Low on a powered walking leg, one piece joins the shank tube to the ankle; all sizes count from the centre of the crosswise 12 mm ankle pin. The pin carries a 16 mm tongue with a 1 mm flange on each face, whose head sweeps a 24.3 mm radius; a 5 mm stop pin sits 15 mm out, 15° forward of upright; and 30 mm wide springs screw on in front and behind, 59 and 73 mm up, on flats 28 mm apart. The tube, 30 × 60 mm with 2 mm walls, leans 30° forward from a point 135 mm up, and its end must set from 12 to 72 mm beyond that point in 20 mm steps, with screw holes 15 mm from the end and 22 mm either side of its axis; a thin cable leaves it inboard, and is held on that side by a clip on an M4 screw, 42 mm up. Loads are 610 N at the pin and 50 N m at the tube's end, outdoors, for ten pieces a year.

The 30° bend, the fork and the tube joint all lie in one 30 mm thick outline, so the piece is milled from 7075-T6 plate without a weld. The outline is cut from both sides and the fork from the front.

The spigot is 25.7 × 55.7 mm, 0.15 mm a side under the tube's bore. It is 100 mm long, so 40 mm stay inside at the longest setting. Four rows of M5 threads give the steps.

The middle of the spigot is cut away and leaves two walls about 11 mm thick. The cable runs between them and out at the side. At a screw hole each wall keeps 163 mm². 50 N m over their 44 mm spacing is 1.1 kN, or 7 MPa.

The fork gap is 18.2 mm, which gives the flanges 0.1 mm a side, and the cheeks are 5.9 mm thick. The slot ends 28 mm up, clear of the tongue's head.

The part in OpenSCAD (millimetres):

```openscad
// Shank elbow.

$fn = 96;
eps = 0.01;

SHANK_UPPER = 300;  // knee to elbow
SHANK_LOWER = 135;  // elbow to ankle pin
SHANK_BEND = 30;
ADJUST_STEP = 20;  // rows of holes set the tube's end over 60
ADJUST_HOLES = 4;
ANKLE_MIDDLE = 15;
SCREW_SPAN = 22;
SHANK_TUBE = [30, 60, 2];
SLIP = 0.3;  // a spigot in the bore of its tube, which is drawn to 0.1; the screws draw the walls onto it
PIN_D = 12;
FLANGE_T = 1;
FORK_R = 14;
END_PLAY = 0.1;
TUBE_EDGE = 15;
DOWEL_D = 5;
ANKLE_DOWEL = 15;
PRESS = 0.02;
SHANK_END = 268;
SHANK_OUT = ADJUST_STEP;
ANKLE_W = 30;
ANKLE_TONGUE = 16;
ANKLE_SLOT_TOP = 28;
LEAF_TOP = 78;
LEAF_SCREWS = [59, 73];
SIDES = [1, -1];  // left, right

DOWEL_HOLE = DOWEL_D - PRESS;
ELBOW_SHOULDER = SHANK_UPPER - SHANK_END - SHANK_OUT;
ELBOW_CLIP = 42;
ANKLE_STOP = polar(ANKLE_DOWEL, 90 + ANKLE_MIDDLE);

half_w = spigot(SHANK_TUBE)[0];
half_h = spigot(SHANK_TUBE)[1];
w = ANKLE_W / 2;
h = SHANK_TUBE[1] / 2;
end = ELBOW_SHOULDER + 100;
crook = (FORK_R - h * cos(SHANK_BEND)) / sin(SHANK_BEND);
gap = ANKLE_TONGUE / 2 + FLANGE_T + END_PLAY;

function polar(r, angle) = [r * cos(angle), r * sin(angle)];

// Half width and half depth of what slides into a box section.
function spigot(section) = [for (i = [0, 1]) (section[i] - SLIP) / 2 - section[2]];

// A point (y, z) of the shank elbow, from its bend along the raked stem and across it.
function on_stem(up, back, radius = 0) = [
    back * cos(SHANK_BEND) - up * sin(SHANK_BEND),
    SHANK_LOWER + up * cos(SHANK_BEND) + back * sin(SHANK_BEND),
    radius
];

function xy(p) = [p[0], p[1]];
function unit(v) = v / norm(v);

// The arc of radius r that rounds corner p between its neighbours a and b.
function arc(a, p, b, r) =
    let (
        u = unit(a - p),
        v = unit(b - p),
        angle = acos(u * v),
        centre = p + unit(u + v) * r / sin(angle / 2),
        first = p + u * r / tan(angle / 2) - centre,
        start = atan2(first[1], first[0]),
        sweep = sign(cross(v, u)) * (180 - angle),
        n = ceil(abs(sweep) * $fn / 360)
    )
    [for (i = [0 : n]) centre + polar(r, start + sweep * i / n)];

// A polygon; a third number at a corner is its radius.
module outline(corners) {
    n = len(corners);
    polygon([
        for (i = [0 : n - 1])
            let (c = corners[i])
            each (len(c) > 2 && c[2] > 0
                ? arc(xy(corners[(i + n - 1) % n]), xy(c), xy(corners[(i + 1) % n]), c[2])
                : [xy(c)])
    ]);
}

// Extrudes a (y, z) profile to both sides of the middle plane.
module pad(half) {
    rotate([90, 0, 90])
        linear_extrude(2 * half, center = true)
            children();
}

// Holes along x through the whole width, at points (y, z).
module drill(points, d) {
    for (p = points)
        translate([0, p[0], p[1]])
            rotate([0, 90, 0])
                cylinder(d = d, h = 2 * (w + eps), center = true);
}

// A reamed through hole along x with a lead-in at both ends.
module seat(d, lead = 0.5) {
    drill([[0, 0]], d);
    for (s = SIDES)
        rotate([0, s * 90, 0])
            translate([0, 0, w - lead])
                cylinder(r1 = d / 2, r2 = d / 2 + lead + eps, h = lead + eps);
}

module profile() {
    circle(FORK_R);
    outline([
        [FORK_R, 0],
        [FORK_R, LEAF_TOP + 6, 30],
        on_stem(-6, h, 16),
        on_stem(ELBOW_SHOULDER - 7, h),
        on_stem(ELBOW_SHOULDER - 2, half_h, 6.5),
        on_stem(end - 1, half_h),
        on_stem(end, half_h - 1),
        on_stem(end, 1 - half_h),
        on_stem(end - 1, -half_h),
        on_stem(ELBOW_SHOULDER - 2, -half_h, 6.5),
        on_stem(ELBOW_SHOULDER - 7, -h),
        on_stem(crook, -h, 30),
        [-FORK_R, 0]
    ]);
}

// Origin on the ankle's flexion pin, which lies along x.
module shank_elbow() {
    difference() {
        pad(w) profile();

        // the spigot's cheeks, down to the shoulder
        translate([0, 0, SHANK_LOWER])
            rotate([SHANK_BEND, 0, 0])
                for (s = SIDES)
                    translate([s * (half_w + w), 0, ELBOW_SHOULDER + end / 2])
                        cube([2 * w, 2 * h, end], center = true);

        // the opening between the stem's walls
        pad(w + eps)
            outline([
                on_stem(end + 5, 16.5),
                on_stem(-2, 16.5, 12),
                [6, 96, 6.2],
                [-7, 96, 6.2],
                on_stem(-6, -16.5, 12),
                on_stem(end + 5, -16.5)
            ]);

        // the slot for the ankle's tongue
        rotate([90, 0, 0])
            linear_extrude(2 * (FORK_R + eps), center = true)
                offset(r = 5.5) offset(delta = -5.5)
                    translate([-gap, -2 * FORK_R])
                        square([2 * gap, 2 * FORK_R + ANKLE_SLOT_TOP]);

        seat(PIN_D);
        drill([ANKLE_STOP], DOWEL_HOLE);
        drill([
            for (s = SIDES, k = [0 : ADJUST_HOLES - 1])
                on_stem(ELBOW_SHOULDER + TUBE_EDGE + k * ADJUST_STEP, s * SCREW_SPAN)
        ], 5);
        for (z = LEAF_SCREWS)
            translate([0, 0, z])
                rotate([90, 0, 0])
                    cylinder(d = 4, h = 2 * (FORK_R + eps), center = true);
        drill([[0, ELBOW_CLIP]], 4);
    }
}

shank_elbow();
```
